- Rear bearing of the auger in a hand-cranked meat grinder; it also takes the auger's thrust.
- Datum: the auger's thrust face, 29 mm across, at 0; lengths run back from it.
- Journal: 18.07 mm across at 0, tapering evenly to 17.70 at 17.5, then parallel.
- Housing: aluminium, bore 22 mm from 2 to 17.5. The bush goes in from the thrust side, between ribs that stand at radius 15.5 mm.
- The crank's hub turns at 23 mm and must not rub.
- Thrust 1000 N; side load about 125 N at the rear end; 65 turns a minute.
- Meat juice, hot water, no regular oil.
- 50,000 a year.

Aluminium on aluminium would gall without oil, so the bush is black acetal, which runs dry and stands hot water. It is injection moulded between halves that part along its axis, so the outside seat stays parallel, at 22.1 mm for a press fit in the 22 mm bore.

Cores from both ends form the bore. Its draft follows the journal's taper, from 18.37 to 18.0 mm, and leaves 0.3 mm of play along the whole housing, of which the press fit takes about 0.1 mm.

A flange 30 mm across and 2 mm thick passes the ribs and fills the space to the wall. The thrust face has about 366 mm², so 1000 N gives 2.7 MPa.

The sleeve is about 2 mm thick, close to the flange, which keeps shrinkage even. It ends at 21 mm, 2 mm short of the hub. Beyond the housing its outside tapers to lead the press fit in, and its bore is relieved by up to 0.3 mm.

The part in CadQuery (millimetres):

```python
"""Bush. A plain sleeve, pressed into the boss; its flange takes the thrust, and its bore is relieved where it stands out."""

from math import radians, tan
import cadquery as cq

BACK_WALL_X = 89
BOSS_BORE = 22
BOSS_END = 104.5
COLLAR_X = 87
JOURNAL_D = 18
JOURNAL_TAPER = 0.6  # the journal is turned to the draft of the bush's bore, so that it bears along the whole boss
BUSH_FLANGE_D, BUSH_END, BUSH_FIT, BUSH_RELIEF = 30, 108, 0.1, 0.3
JOURNAL_RISE = (BOSS_END - COLLAR_X) * tan(radians(JOURNAL_TAPER))


def turned(points):
    """A solid of revolution from (r, z) points."""
    return cq.Workplane("XZ").polyline(points).close().revolve(360, (0, 0, 0), (0, 1, 0))


flange_t, held, length = BACK_WALL_X - COLLAR_X, BOSS_END - COLLAR_X, BUSH_END - COLLAR_X
seat, bore = (BOSS_BORE + BUSH_FIT) / 2, JOURNAL_D / 2
bush = (
    turned([
        (bore + JOURNAL_RISE, 0),
        (BUSH_FLANGE_D / 2, 0),
        (BUSH_FLANGE_D / 2, flange_t - 0.1),
        (seat, flange_t),
        (seat, held),
        (seat - BUSH_RELIEF, length),
        (bore + BUSH_RELIEF, length),
        (bore, held),
    ])
    .faces("<Z")
    .edges(cq.selectors.RadiusNthSelector(0))
    .chamfer(0.6)
)

result = bush
```
